- The visible frame round the start button of a floor robot. It guides the button and keeps it from coming out.
- Datum: button's centre, z = 0 on the underside of the top panel, z up.
- Panel: 2.5 mm thick with its film. The hole is 24.2 x 21.2 mm with slightly bowed sides and round corners.
- Button: its head is 21.0 x 18.0 mm at z = -1.6 and narrows by 1 degree a side upward. Its flange, 24 x 21 mm, has its top at z = -1.6 and needs 0.4 mm of free play above it.
- Two screw bosses stand under the panel, so nothing may pass x = ±14.5.
- Fingers, cleaning cloths and skin grease; presses of a few newtons.
- 200,000 a year.

Fingers and cloths rub this frame every day, so it is moulded in coloured polycarbonate, which needs no paint that could wear off.

It goes in from below. A flange 1.2 mm thick and 1.8 mm wide lies under the panel and gives a hidden face for glue. It ends at x = 13.8, clear of the screw bosses. The flange's underside, at z = -1.2, is also the button's upper stop and leaves it the 0.4 mm of play.

The visible ring is 24 x 21 mm at its foot, where the gap to the panel is only 0.1 mm. Draft and chamfer widen the gap to 0.24 mm at the panel's surface. The ring stands 0.2 mm above the panel and covers the film's cut edge from the side: the chamfer starts 0.1 mm below the panel's surface, but sets the ring back by no more than 0.1 mm there. This 0.3 mm chamfer takes the sharpness off the outer edge only. The inner edge, which fingertips meet as they press the button, would stay sharp, so it has a 0.2 mm chamfer of its own. A flat 0.8 mm wide is left between the two.

The wall is 1.3 mm at the foot. The opening narrows upward by 1 degree like the button, so their 0.2 mm gap stays even up to the inner chamfer. The gate is on the hidden flange.

The part in CadQuery (millimetres):

```python
"""Bezel. The origin lies on the button's axis, 73.5 mm below the underside of the top panel, with z up."""

import cadquery as cq

WALL = 2
DRAFT = 1
TOP = 76
FILM = 0.5
SHELL_TOP = TOP - FILM
CEILING = SHELL_TOP - WALL
BEZEL_SIZE = (24, 21)
BEZEL_W = 1.3
BEZEL_UNDER = CEILING - 1.2


def prism(plan, z0, z1, taper=0):
    """The plan at height z0, extruded to z1. Its sides lean in by taper on the way."""
    return cq.Workplane("XY", origin=(0, 0, z0)).placeSketch(plan).extrude(z1 - z0, taper=taper)


def button_plan(grow=0):
    """The bezel's outline: four bowed sides and round corners."""
    a, b = (size / 2 + grow for size in BEZEL_SIZE)
    x, y = a - 1.5, b - 1.5
    return (
        cq.Sketch()
        .arc((x, -y), (a, 0.0), (x, y))
        .arc((x, y), (0.0, b), (-x, y))
        .arc((-x, y), (-a, 0.0), (-x, -y))
        .arc((-x, -y), (0.0, -b), (x, -y))
        .assemble()
        .vertices()
        .fillet(4.5 + grow)
        .reset()
    )


bezel = (
    prism(button_plan(), CEILING, TOP + 0.2, DRAFT)
    .faces(">Z")
    .edges()
    .chamfer(0.3)
    .union(prism(button_plan(1.8), BEZEL_UNDER, CEILING))
    .cut(prism(button_plan(-BEZEL_W), BEZEL_UNDER, TOP + 1, DRAFT))
)
rim = bezel.faces(">Z").val().innerWires()[0]
bezel = bezel.newObject(rim.Edges()).chamfer(0.2)  # the edge that fingertips meet

result = bezel
```
